- Straightens a prosthetic finger after its lock is released.
- Datum: knuckle axis, X to the fingertip, Y to the back of the hand.
- Sits round an 8 mm sleeve on the knuckle pin, in a window 6.8 mm wide. The window reaches 6.2 mm above the axis and 5.6 mm below, tilted 15° upwards to the front.
- The moving segment has a 1.3 mm hole for one end: 4.45 mm above the axis, at Z -2.87, with its floor at X 9.4. The other end may bear in the window's upper rear corner on the +Z side, which has a 1.3 mm radius.
- Motion: 90° from straight to bent, 200,000 times.
- Needs at least 19 N mm when straight: 13 for the finger's weight and 6 to reset the lock.
- Rinsed with tap water. 450 a year.

A torsion spring suits a turning joint and fits round the sleeve. I wind it from 0.8 mm 301 stainless wire, which needs no coating, and stress-relieve it.

Seven coils at 0.82 mm pitch take 6.6 mm of the 6.8 mm window. They are 10.2 mm across outside and 8.6 mm inside. Bending the finger winds them tighter, to about 8.3 mm inside, still clear of the sleeve.

Wound up 80° at rest, the spring gives 26 N mm, 7 more than needed. The model shows it in this state. Free, it has 80° less: 6.8 turns, 10.5 mm across outside and 8.9 mm inside. It must be made to that free shape; made as drawn, it would give nothing when straight. At full bend it gives 55 N mm and 1,160 MPa. Five coils with the same start would reach about 67 N mm and 1,400 MPa, so I use the full width. Life is still to be tested.

The front leg is 9 mm long and ends 0.4 mm short of the hole's floor. The rear leg leaves 8° past the last full turn to reach its corner.

The model, in CadQuery:

```python
"""Return spring, as fitted in the straight finger: wound up 80° from its free shape."""

import math
import cadquery as cq

SCREW_ANGLE = 15
WINDOW_W = 6.8
WINDOW_TOP = 6.2
CORNER = 1.3  # left by a 2.5 mm cutter
WIRE = 0.8
COIL_R = 4.7
COILS = 7
COIL_PITCH = 0.82
FRONT_LEG, TAIL = 9, 8  # the rear leg leaves so many degrees past the last full turn
COIL_FROM = -COILS * COIL_PITCH / 2
COIL_TO = COIL_FROM + (COILS + TAIL / 360) * COIL_PITCH
REAR_SEAT = WINDOW_TOP - CORNER + math.sqrt((CORNER - WIRE / 2) ** 2 - (CORNER - WINDOW_W / 2 + COIL_TO) ** 2)  # in the window's corner
REAR_LEG = (REAR_SEAT - COIL_R * math.cos(math.radians(SCREW_ANGLE - TAIL))) / math.sin(math.radians(SCREW_ANGLE - TAIL))
REAR_TIP = (cq.Location((0, 0, 0), (0, 0, 1), TAIL) * cq.Location((-REAR_LEG, COIL_R, COIL_TO))).toTuple()[0]

front = cq.Edge.makeLine(cq.Vector(FRONT_LEG, COIL_R, COIL_FROM), cq.Vector(0, COIL_R, COIL_FROM))
path = [front]
for turn in range(COILS):
    start = COIL_FROM + turn * COIL_PITCH
    height = COIL_PITCH if turn < COILS - 1 else COIL_TO - start
    helix = cq.Wire.makeHelix(COIL_PITCH, height, COIL_R, cq.Vector(0, 0, start))
    coil = helix.rotate(cq.Vector(0, 0, 0), cq.Vector(0, 0, 1), 90).Edges()[0]
    path.append(coil)
path.append(cq.Edge.makeLine(coil.endPoint(), cq.Vector(*REAR_TIP)))

spring = (
    cq.Workplane("ZY", origin=(FRONT_LEG, COIL_R, COIL_FROM))
    .circle(WIRE / 2)
    .sweep(cq.Wire.assembleEdges(path), transition="transformed")
)

result = spring
```
